Two metal contacts in the floor of a sealed pod tell a pool robot whether it is in water. A small current runs between them when they are wet.

- Pod floor: plastic, 3.5 mm thick, with a 3.15 mm hole that has a 0.3 mm lead-in at its outer edge. Water is below, at up to 25 kPa.
- Inside, a cup 6.6 mm across and 5 mm deep surrounds the hole and is filled with epoxy to 4.5 mm.
- A crimped sleeve with a 26 AWG wire is pushed onto the inner end and needs at least 3 mm of it above the resin.
- Room below the floor: 11 mm. The contacts are 20 mm apart.
- Chlorinated water for years.
- 100,000 a year, so the price of each counts.

This is a pin with a head, so it is headed from wire in one blow, with no chips and no turning. Chlorinated water calls for 316, passivated after heading. Pitting over the years remains something to test.

The shank is 3 mm, an easy fit in the 3.15 mm hole; the resin seals it, not the fit. The head is 5.5 mm across and 1.5 mm thick. It gives the water a contact face and lies against the floor outside, so pressure can't push the pin in through the resin. A 0.2 mm cone under the head sits in the hole's lead-in.

Length under the head is 12 mm: 3.5 mm of floor, 4.5 mm of resin and 4 mm for the sleeve. The inner end is bevelled by 0.3 mm, so the sleeve starts easily.

The model, in CadQuery:

```python
"""Electrode."""

import cadquery as cq

ELECTRODE = (3, 12, 5.5, 1.5)


def turned(profile):
    """A (radius, z) profile revolved about z."""
    return cq.Workplane("XZ").polyline(profile).close().revolve(360, (0, 0, 0), (0, 1, 0))


ELECTRODE_PROFILE = [(0, -ELECTRODE[3]), (ELECTRODE[2] / 2 - 0.4, -ELECTRODE[3]), (ELECTRODE[2] / 2, 0.4 - ELECTRODE[3]), (ELECTRODE[2] / 2, 0),
                     (ELECTRODE[0] / 2 + 0.2, 0), (ELECTRODE[0] / 2, 0.2), (ELECTRODE[0] / 2, ELECTRODE[1] - 0.3), (ELECTRODE[0] / 2 - 0.3, ELECTRODE[1]), (0, ELECTRODE[1])]

result = turned(ELECTRODE_PROFILE)
```
